- Carries a servo motor's rotor and drives the machine. Datum: mounting face and axis; z rearward, in mm.
- Driven hub: 14 k6, z -30 to 0, key 5 × 5 × 25, M5 centre thread.
- Lip seal, bore 19, z 1.7 to 8.7.
- Front bearing, bore 20, z 13.5 to 27.5, fixed both ways. It goes on over the drive end.
- Rotor core, bore 22.06, z 50 to 130, with a tab 2.9 wide reaching in to radius 9.9. A 5 mm ring shrunk on for a 22 seat lies at each end; the front one's bearing face is at z 45.4.
- Rear bearing, bore 15, z 144 to 155.
- Resolver rotor, bore 10, z 163.5 to 179.5, tab 1.9 wide reaching in to radius 4.3, clamped from behind over a 1 mm shim.
- Loads: 700 N sideways at z -15; 20 N m peak; 4050 rpm.
- Quantity: 8,000 a year.

All the seats are round and share one axis, so the shaft is turned from C45 bar and ground between centres. C45 also takes the hardening that the seal track needs.

The steps rise from both ends to a 26 mm collar, so every part slides on without scraping over another's seat. The 20 mm bearing clears the 19 mm seal track, and a short ramp leads it up.

The keyway leaves a round core of 11 mm in the drive end. At z -2.5 that core sees 700 × 12.5 / 131 = 67 MPa in bending and 20,000 / 261 = 77 MPa in torsion, which C45 bears. In the 19 mm circlip groove in front of the bearing, bending is about 30 MPa.

The collar takes the front bearing on one side and the rotor's ring on the other. An M8 × 1 thread at the tail clamps the resolver against the end of the 15 mm seat. All three keyways lie in one line, so they can be milled in one setting.

The model, in build123d:

```python
"""Shaft."""

import math
from build123d import *

FRONT_L = 50
STACK_L = 80
STACK_X = FRONT_L
REAR_X = STACK_X + STACK_L
LEAD_IN = 0.5
PITCH = {3: 0.5, 4: 0.7, 5: 0.8}
DRILL_POINT = 140
SEAL_BORE = 19
FRONT_BEARING, FRONT_BEARING_X = (20, 47, 14, 28.6), 13.5  # 6204
REAR_BEARING, REAR_BEARING_Z = (15, 35, 11, 21.4), 14  # 6202
SHAFT_GROOVE_D = 19
SHAFT_GROOVE_W = 1.3
FRONT_BEARING_END = FRONT_BEARING_X + FRONT_BEARING[2]
CORE_SEAT_D = 22
CORE_KEYWAY = (3, 1.2)
RING_T = 5
RING_RECESS = 0.4
END_D, END_L, END_CHAMFER = 14, 30, 0.7
KEY_W = 5
KEY_L = 25
KEYWAY_DEPTH = 3
KEYWAY_W = KEY_W - 0.03  # the middle of P9
END_SEAT_D, FRONT_SEAT_D, REAR_SEAT_D = END_D + 0.007, FRONT_BEARING[0] + 0.007, REAR_BEARING[0] + 0.005  # the middles of k6, k5 and k5
CENTRE_TAP = (5, 12.5, 16)  # DIN 332 D
CENTRE_MOUTH_D, TAIL_CENTRE_D = 7, 3
SEAL_NOSE_D, SEAL_NOSE_L, TRACK_END, TRACK_RAMP = 17, 2, 9.7, 0.8  # bearing and circlip pass over the seal's track without touching it
COLLAR_D, ABUTMENT_D, TAIL_KEYWAY = 26, 19, (2, 0.8)
TAIL_THREAD = 8
TAIL_RELIEF_D = 6.5
TAIL_RELIEF_L = 2
TAIL_THREAD_L = 9
RESOLVER_Z = 33.5
RESOLVER_L = 16
RESOLVER_BORE = 10
RESOLVER_SHIM = (16, 10, 1)  # DIN 988, chosen in steps of 0.1 to set the rotor level with the stator
RESOLVER_X = REAR_X + RESOLVER_Z
NUT_X = RESOLVER_X + RESOLVER_L
SHAFT_END_X = NUT_X + TAIL_THREAD_L


def slope(angle):
    return math.tan(math.radians(angle))


def level(z):
    return Plane.XY.offset(z)


def facing_front(z):
    """A plane at z whose normal points toward the shaft end; x is mirrored, y stays up."""
    return Plane((0, 0, z), x_dir=(-1, 0, 0), z_dir=(0, 0, -1))


def revolved(*points):
    """A solid of revolution about z from (radius, z) corners; a third number rounds its corner."""
    with BuildPart() as solid:
        with BuildSketch(Plane.XZ) as section:
            Polygon(*[p[:2] for p in points], align=None)
            for r, z, rounding in [p for p in points if len(p) == 3]:
                fillet(section.vertices().sort_by_distance((r, z))[0], rounding)
        revolve(axis=Axis.Z)
    return solid.part


def tapped(d, thread, depth):
    """The room of a blind tapped hole, from z = 0 down."""
    core = (d - PITCH[d]) / 2
    return revolved((0, 0), (d / 2, 0), (d / 2, -thread), (core, -thread), (core, -depth), (0, -depth - core / slope(DRILL_POINT / 2)))


COLLAR_END, CORE_SEAT_END, TAIL_X = STACK_X - RING_T + RING_RECESS, REAR_X + RING_T + 1, RESOLVER_X - RESOLVER_SHIM[2]
SHAFT_STEPS = [
    (END_SEAT_D, 0),
    (SEAL_BORE, TRACK_END),
    (FRONT_SEAT_D, FRONT_BEARING_END),
    (COLLAR_D, COLLAR_END),
    (CORE_SEAT_D, CORE_SEAT_END),
    (ABUTMENT_D, REAR_X + REAR_BEARING_Z),
    (REAR_SEAT_D, TAIL_X),
    (RESOLVER_BORE - 0.02, NUT_X - TAIL_RELIEF_L),
    (TAIL_THREAD, SHAFT_END_X),
]
KEYWAYS = [
    (END_D, KEYWAY_W, KEYWAY_DEPTH, -(END_L + KEY_L) / 2, -(END_L - KEY_L) / 2),
    (CORE_SEAT_D, *CORE_KEYWAY, STACK_X - 2, CORE_SEAT_END + 2),
    (RESOLVER_BORE, *TAIL_KEYWAY, RESOLVER_X + 2, NUT_X),
]


def shaft_profile():
    """The shaft's outline as (radius, z), without its grooves: each step has a lead-in on the side that parts come from."""
    (end, _), (track, _), (journal, journal_end), (collar, collar_end), *tail = [(d / 2, z) for d, z in SHAFT_STEPS]
    points = [(end - END_CHAMFER, -END_L), (end, END_CHAMFER - END_L), (end, 0), (SEAL_NOSE_D / 2, 0), (track, SEAL_NOSE_L), (track, TRACK_END),
              (journal, TRACK_END + TRACK_RAMP), (journal, journal_end), (collar, journal_end), (collar, collar_end)]
    for r, z in tail:
        lead = 0.7 if z == SHAFT_END_X else LEAD_IN
        points += [(r, points[-1][1]), (r, z - lead), (r - lead, z)]
    return points


with BuildPart() as shaft:
    add(revolved((0, -END_L), *shaft_profile(), (0, SHAFT_END_X)))
    for d, start, width in ((SHAFT_GROOVE_D, FRONT_BEARING_X - SHAFT_GROOVE_W, SHAFT_GROOVE_W), (TAIL_RELIEF_D, NUT_X - TAIL_RELIEF_L, TAIL_RELIEF_L)):
        with BuildSketch(level(start)):
            Circle(COLLAR_D / 2)
            Circle(d / 2, mode=Mode.SUBTRACT)
        extrude(amount=width, mode=Mode.SUBTRACT)
    with Locations(facing_front(-END_L)):
        add(tapped(*CENTRE_TAP), mode=Mode.SUBTRACT)
    for plane, d in ((facing_front(-END_L), CENTRE_MOUTH_D), (level(SHAFT_END_X), TAIL_CENTRE_D)):
        with Locations(plane):
            Cone(0, d / 2, d / 2 / slope(30), align=(Align.CENTER, Align.CENTER, Align.MAX), mode=Mode.SUBTRACT)
    for seat, width, depth, start, end in KEYWAYS:
        with BuildSketch(Plane.YZ.offset(seat / 2 - depth)), Locations((0, (start + end) / 2)):
            SlotOverall(end - start, width, rotation=90)
        extrude(amount=depth + 1, mode=Mode.SUBTRACT)

result = shaft.part
```
